The installer brings heavy single-core cables up through a cabinet's floor and clamps them to cross rails with cleats on M10 bolts. Please design the rail; four per cabinet, 400 a year.

It spans 912 mm between two side rails. These have 6.6 mm holes in vertical pairs, 25 mm apart, for 5.5 mm tapping screws. The face for the cleats must stand 12.5 mm from the line of those holes. Two rails stand back to back with their faces 75 mm apart, so each may be 37 mm deep.

Cables enter anywhere within 355 mm of the cabinet's centre. They end at four poles, at -74, 52, 178 and 304 mm from it. Their number and size are the installer's choice.

In a short circuit of 105 kA peak, neighbouring conductors 126 mm apart push each other sideways with 17.5 kN/m. A rail holds 0.33 m of them: 5.8 kN along it.

Nobody knows yet where the cleats will sit, so the rail must take an M10 bolt at many places. It has 20 slots of 30 x 11 mm at a pitch of 42 mm, a third of the pole pitch. Every pole has a slot on its centre and one on either side, and the row runs from -410 to 388 mm, past the cable entry on both sides.

The section is a tray of 3 mm sheet in S350GD, 50 mm high with 30 mm lips on all four edges. The end lips are its feet, each with two 4.8 mm pilot holes 12.5 mm behind the face.

Where a slot cuts the web, about 267 mm² is left. The short circuit's 5.8 kN gives 5,800 / 267 = 22 MPa of direct stress there. Bending under the cleats comes on top, and it governs. The bars that the cables hang from have their middle 50 to 55 mm in front of the face, and cables are bolted to both sides of them. So take the cables' axes 55 mm in front of the face on average; the section's centroid lies 11 mm behind it. Between two cleats that are pushed apart, the rail then bears 5.8 kN x 66 mm = 383 N m. Its section modulus at the lips' edges is about 1,240 mm³, which gives 310 MPa, or some 290 MPa once the direct stress is taken off. S350GD yields at 350 MPa, so the rail springs back.

A tray of 2 mm sheet with 25 mm lips would have a modulus of only 610 mm³ and come to some 565 MPa. Common galvanised steel, DX51D, may yield at 250 MPa, so it would bend for good even in the heavier section. Two rails back to back still have 15 mm between their lips. Cables that lie further out bend the rail more, and the rail with its cleats must still be tested.

Galvanised steel is laser cut and folded four times, the last fold over a gooseneck punch that clears the lips already standing.

CAD program (FreeCAD, mm):

```python
"""Cleat rail. The power cables are cleated to it, so that neither their weight nor a short circuit's forces hang on the bars."""

import math

import FreeCAD as App
import Part
from FreeCAD import Vector

WIDTH = 1016
HALF = WIDTH / 2
PROFILE = 50
OPENING = HALF - PROFILE
GRID, GRID_IN = 25, 12.5  # cabinet frame holes at 25
PILOT = 4.8  # for tapping screws of 5.5 in 3 mm sheet
SIDE_RAIL_T = 2
RAIL_X = OPENING - SIDE_RAIL_T
CLEAT_RAIL, CLEAT_RAIL_T, CLEAT_SLOT, CLEAT_SLOTS = (2 * RAIL_X, 50, 30), 3, (30, 11), range(-8, 12)  # in S350GD, to bear a short circuit's bending; three slots to a pole
POLE, POLES_LEFT = 126, -137
POLE_X = [POLES_LEFT + POLE * (k + 0.5) for k in range(4)]


def about(half, middle=0):
    return middle - half, middle + half


def skin(half, bottom, lip, radius):
    """One side of the sheet in a channel's section, on the XZ plane: down, across and up."""
    k = radius * (1 - math.sqrt(0.5))
    a = Vector(-half, 0, lip)
    b = Vector(-half, 0, bottom + radius)
    c = Vector(-half + radius, 0, bottom)
    d = Vector(half - radius, 0, bottom)
    e = Vector(half, 0, bottom + radius)
    f = Vector(half, 0, lip)
    return [
        Part.LineSegment(a, b).toShape(),
        Part.Arc(b, Vector(-half + k, 0, bottom + k), c).toShape(),
        Part.LineSegment(c, d).toShape(),
        Part.Arc(d, Vector(half - k, 0, bottom + k), e).toShape(),
        Part.LineSegment(e, f).toShape(),
    ]


def channel(width, lip, thick):
    half = width / 2
    outer = skin(half, 0, lip, 2 * thick)
    inner = skin(half - thick, thick, lip, thick)
    right = Part.LineSegment(Vector(half, 0, lip), Vector(half - thick, 0, lip)).toShape()
    left = Part.LineSegment(Vector(-half + thick, 0, lip), Vector(-half, 0, lip)).toShape()
    return Part.Face(Part.Wire(outer + [right] + inner[::-1] + [left]))


def strip(section, length):
    """A length of folded sheet, along y."""
    return section.translated(Vector(0, -length / 2, 0)).extrude(Vector(0, length, 0))


def tray(length, width, lip, thick):
    """Sheet on z = 0 with four edges folded up, and a relief at each corner."""
    ends = strip(channel(length, lip, thick), width - 4 * thick)
    sides = strip(channel(width, lip, thick), length - 4 * thick)
    sides = sides.rotated(Vector(0, 0, 0), Vector(0, 0, 1), 90)
    return ends.fuse(sides).removeSplitter()


def slot(x, length, width, depth):
    """A round-ended slot along x, cut up from z = 0."""
    r = width / 2
    left, right = about(length / 2 - r, x)
    a, b = Vector(left, -r, 0), Vector(right, -r, 0)
    c, d = Vector(right, r, 0), Vector(left, r, 0)
    outline = Part.Wire([
        Part.LineSegment(a, b).toShape(),
        Part.Arc(b, Vector(right + r, 0, 0), c).toShape(),
        Part.LineSegment(c, d).toShape(),
        Part.Arc(d, Vector(left - r, 0, 0), a).toShape(),
    ])
    return Part.Face(outline).extrude(Vector(0, 0, depth))


PAIR = about(GRID / 2)

rail = tray(*CLEAT_RAIL, CLEAT_RAIL_T)
cuts = [Part.makeCylinder(PILOT / 2, WIDTH, Vector(-HALF, y, GRID_IN), Vector(1, 0, 0)) for y in PAIR]
cuts += [slot(POLE_X[0] + k * POLE / 3, *CLEAT_SLOT, CLEAT_RAIL_T) for k in CLEAT_SLOTS]

result = rail.cut(cuts)
Part.show(result)
```
